- Fixed axle for a rope wheel that carries a slide and its counterweight.
- Measured from the wheel's middle plane: two bearings with 20 mm bore lie from 2 to 14 mm on each side. A support follows on each side from 14 to 30 mm, with a 20.03 mm hole right through.
- The supports are slid on from both sides after the axle is in the wheel. The axle must not wander out of either.
- Load: 3.9 kN across the axle at peak, shared by the two bearings.
- The axle itself doesn't turn. It sits inside a closed column and gets no maintenance.
- Quantity: 40 a year.

The bearings' bore and the supports' holes settle the diameter at 20 mm, so I check whether that is enough. Each bearing passes 1.95 kN to a support whose middle is 14 mm further out. That bends the axle with 27 N m, or 35 MPa in a 20 mm bar, so a plain solid axle will do.

The supports slide on over both ends, so it can't have a head or a shoulder. I make it 68 mm long with a groove at each end for a standard 20 mm circlip. The grooves are 19 mm in diameter and 1.3 mm wide and begin 30 mm from the middle, right at the supports' outer faces. Beyond each groove 2.7 mm remains to back the clip, 2.2 mm of it at full diameter. Chamfers of 0.5 mm help it through the bearings.

Stainless 303 turns cleanly and needs no plating, which would upset the fit in the bearings.

The part in build123d (millimetres):

```python
"""Sheave axle."""

from types import SimpleNamespace as Sizes
from build123d import *

CIRCLIP = Sizes(groove=19, t=1.2, slot=1.3, lug=4, back=2.6)  # DIN 471 for a 20 mm shaft
SHEAVE_W = 28
CHEEK = Sizes(t=12, boss=4, boss_d=26, h=110, holes=80)


def turned(*profile):
    """A body of revolution about z, from (diameter, z) corners."""
    with BuildSketch(Plane.XZ) as half:
        Polygon(*[(d / 2, z) for d, z in profile], align=None)
    revolve(half.sketch, Axis.Z)


AXLE_GROOVE = SHEAVE_W / 2 + CHEEK.boss + CHEEK.t

a, b, end = AXLE_GROOVE, AXLE_GROOVE + CIRCLIP.slot, AXLE_GROOVE + 4
half = [(20, a), (CIRCLIP.groove, a), (CIRCLIP.groove, b), (20, b), (20, end - 0.5), (19, end), (0, end)]
with BuildPart() as axle:
    turned(*half, *[(d, -z) for d, z in reversed(half)])

result = axle.part
```
